This strip closes the back of a drone's centre wing, between the upper and lower skins, and carries the trailing edge that is bonded on behind it. One per aircraft, 30 a year.

The centre wing is 1,320 mm long with a constant section. At the skins' aft ends their inner faces are 13.0 mm apart. Going forward they open: the upper rises 1.5 mm in 8 mm, and the lower falls 0.9 mm in 8 mm. Ribs meet the strip's front face 8 mm ahead of the skins' ends.

The trailing edge passes on at most 45 N of air load, spread along the length. Everything is joined with epoxy, with lines about 0.2 mm thick. The wing is closed and painted, and gets no warmer than a white surface in 40 °C sun.

The load is small and the glue area matters most, so I want a light solid strip with faces that fit the skins. Spruce takes epoxy well and weighs about 66 g at this size; the same section in aluminium would weigh about 395 g.

The section is the same all along, so it is sawn as one bevelled strip and cut to 1,320 mm. No joint is needed.

It is 8 mm thick, to meet the ribs. The aft face is 12.64 mm high, which leaves 0.18 mm for glue under each skin. Toward the front the top rises 1.5 mm and the bottom drops 0.9 mm, as the skins do, so the strip is 15.0 mm high there and the glue stays about 0.2 mm thick. Bevels of 1.3 mm and 0.6 mm would be 0.2 mm too little on top and 0.3 mm too little below: the glue would thicken to about 0.4 and 0.5 mm at the front, where about 0.2 mm is wanted.

With square edges it would touch each skin only along its aft corner, and the glue would be up to 1.7 mm thick at the front.

The model, in CadQuery:

```python
"""Centre web. The origin is in its middle, 4 mm ahead of the skins' aft ends; y points aft and z up."""

import cadquery as cq

SKIN = 1
BOND = 0.18  # epoxy line under a formed skin
LINING = SKIN + BOND
CENTRE_HALF = 660
END_THICK = 15
WEB_W = 8
WEB_H = END_THICK - 2 * LINING
CENTRE_WEB_BEVELS = (1.5, 0.9)  # the centre web's follow the slopes of its skins, on top and below
top, under = CENTRE_WEB_BEVELS
section = [
    (-WEB_W / 2, -WEB_H / 2 - under),
    (WEB_W / 2, -WEB_H / 2),
    (WEB_W / 2, WEB_H / 2),
    (-WEB_W / 2, WEB_H / 2 + top),
]
length = 2 * CENTRE_HALF

web = cq.Workplane("YZ").polyline(section).close().extrude(length / 2, both=True)

result = web
```
